- Lower half of the clamp that holds a drone's motor mount on its arm tube.
- Datum: tube axis, at the clamp's inboard end; x outward along the tube.
- Tube: carbon, 50 mm outside, gripped from x = 0 to 80.
- Upper half: M5 threads at x = 10 and 68, 34 mm to each side. Its lower faces lie 0.5 mm above the axis.
- The pod's cover leaves a 59.2 mm round passage, and at the sides a slot 81 mm wide that reaches 7 mm below the axis.
- A separate pin stops the mount from turning.
- Load: rotor thrust of 480 N upward at x = 132.
- Wet, with constant vibration.
- 1,200 a year.

The section is the same all along the tube, so it is extruded in 6061-T6 and sawn to 80 mm. At 1,200 a year that is about 96 m of profile, and only four holes need drilling.

The cap is half a ring with a 4 mm wall and a 6 mm lug on each side, 80 mm across. Its lugs stop 0.5 mm short of the axis. That leaves 1 mm between the halves, so the screws squeeze the tube and not each other.

Thrust tips the mount about its inboard screws. The outboard pair then takes 480 × 122 / 58 = 1,010 N, or 505 N each. With 5.7 mm from screw to ring and 40 × 6 mm of lug per screw, flight load bends the lug with 12 MPa. The holes are 5.5 mm, for M5 screws from below.

CAD program (build123d, mm):

```python
"""Clamp cap. Drawn upside down, above the tube's axis. Here x = 0 is the rotor's axis, so the clamp's inboard end is at x = -132."""

from build123d import *

TUBE_D = 50
CLEAR = {3: 3.4, 4: 4.5, 5: 5.5, 6: 6.6, 8: 9}  # clearance holes, ISO 273 medium
CLAMP_FROM = -132
CLAMP_TO = -52
CLAMP_R = 29
CLAMP_W = 80
CLAMP_GAP = 1
CAP_LUG = 6
CLAMP_SCREWS = [(x, y) for x in (-122, -64) for y in (-34, 34)]
DOWN = (Align.CENTER, Align.CENTER, Align.MAX)
MIDDLE = [(0, 0)]


def level(z):
    return Plane.XY.offset(z)


def drill(d, depth, spots=MIDDLE, on=Plane.XY):
    """Holes from the plane down into the piece in hand."""
    with Locations(on), Locations(*spots):
        Cylinder(d / 2, depth, align=DOWN, mode=Mode.SUBTRACT)


def prism(face, height, on=Plane.XY, mode=Mode.ADD, taper=0):
    extrude(on * face, amount=height, dir=on.z_dir, mode=mode, taper=taper)


def clamp_section(lug):
    """Half a ring round the tube, with a lug on each side."""
    with BuildSketch() as section:
        Circle(CLAMP_R)
        Rectangle(CLAMP_W, CLAMP_GAP + 2 * lug)
        Circle(TUBE_D / 2, mode=Mode.SUBTRACT)
        split(bisect_by=Plane.XZ.offset(-CLAMP_GAP / 2), keep=Keep.BOTTOM)
    return section.sketch.face()


with BuildPart() as cap:
    prism(clamp_section(CAP_LUG), CLAMP_TO - CLAMP_FROM, Plane.YZ.offset(CLAMP_FROM))
    drill(CLEAR[5], CAP_LUG, CLAMP_SCREWS, level(CLAMP_GAP / 2 + CAP_LUG))

result = cap.part
```
